- Outer side member of a robot's folding link, from hip to knee. It also stops a drum motor's fixed axle from turning.
- Hip axis at x = 0: an M4 axle with a flat 1.5 mm from its centre, facing the knee. A nut clamps this part against a steel sleeve with about 1 kN.
- Knee axis at x = 220 mm: an M4 wheel axle, clamped by a nut.
- M3 cross-ties at x = 18, 59, 140 and 180 mm.
- In the same plane, the other link's strip is 12 mm wide. Its round end is centred 20 mm from the knee axis. The links close to 40° between centrelines.
- Motor reaction: 0.09 N m. The robot weighs 2 kg and sometimes falls on its side.
- Needed: 20 a year.

The fold limits the width. At 40° the other strip's end centre lies 20 sin 40° = 12.9 mm from this centreline. Less its own 6 mm radius, that leaves 6.9 mm, so a 12 mm strip has 0.9 mm of clearance.

It is laser-cut from 2 mm 7075-T6, whose yield resists flatwise bending in a fall. Both ends are plain 6 mm radii about the axes.

The hip hole is a D, 4.2 mm across with its flat 1.6 mm from the centre. That is 0.1 mm of play a side, and it keys the axle without another piece. The motor's 0.09 N m puts only about 70 N on the edge of the flat. The knee hole is a round 4.2 mm, and the cross-ties pass through 3.2 mm holes.

CAD program (CadQuery, mm):

```python
"""Near motor strip."""

import math

import cadquery as cq

LINK = 220                      # hip axis to knee axis
STRIP_WIDTH, STRIP_THICK = 12, 2
FULL_RUNGS = (18, 180)
SHORT_RUNGS = (59, 140)
RUNGS = sorted(FULL_RUNGS + SHORT_RUNGS)
M3_HOLE = 3.2
CUT_PLAY = 0.1                  # a side, in a laser-cut hole
WHEEL_BEARING = (4, 13, 5, 6.9)
AXLE_D = 4
AXLE_FLAT = 1.5
length = LINK

strip = (
    cq.Workplane("XY")
    .pushPoints([(length / 2, 0)])
    .slot2D(length + STRIP_WIDTH, STRIP_WIDTH)
    .extrude(STRIP_THICK)
)
strip = (
    strip.cut(
        cq.Workplane("XY")
        .pushPoints([(x, 0) for x in RUNGS])
        .circle(M3_HOLE / 2)
        .extrude(STRIP_THICK)
    )
    .cut(
        cq.Workplane("XY")
        .pushPoints([(LINK, 0)])
        .circle(WHEEL_BEARING[0] / 2 + CUT_PLAY)
        .extrude(STRIP_THICK)
    )
)

# a D-hole clocks the roller's axle
axle_r = AXLE_D / 2 + CUT_PLAY
flat_x = AXLE_FLAT + CUT_PLAY
flat_y = math.sqrt(axle_r**2 - flat_x**2)
d_hole = (
    cq.Workplane("XY")
    .moveTo(flat_x, flat_y)
    .threePointArc((-axle_r, 0), (flat_x, -flat_y))
    .close()
    .extrude(STRIP_THICK)
)

result = strip.cut(d_hole)
```
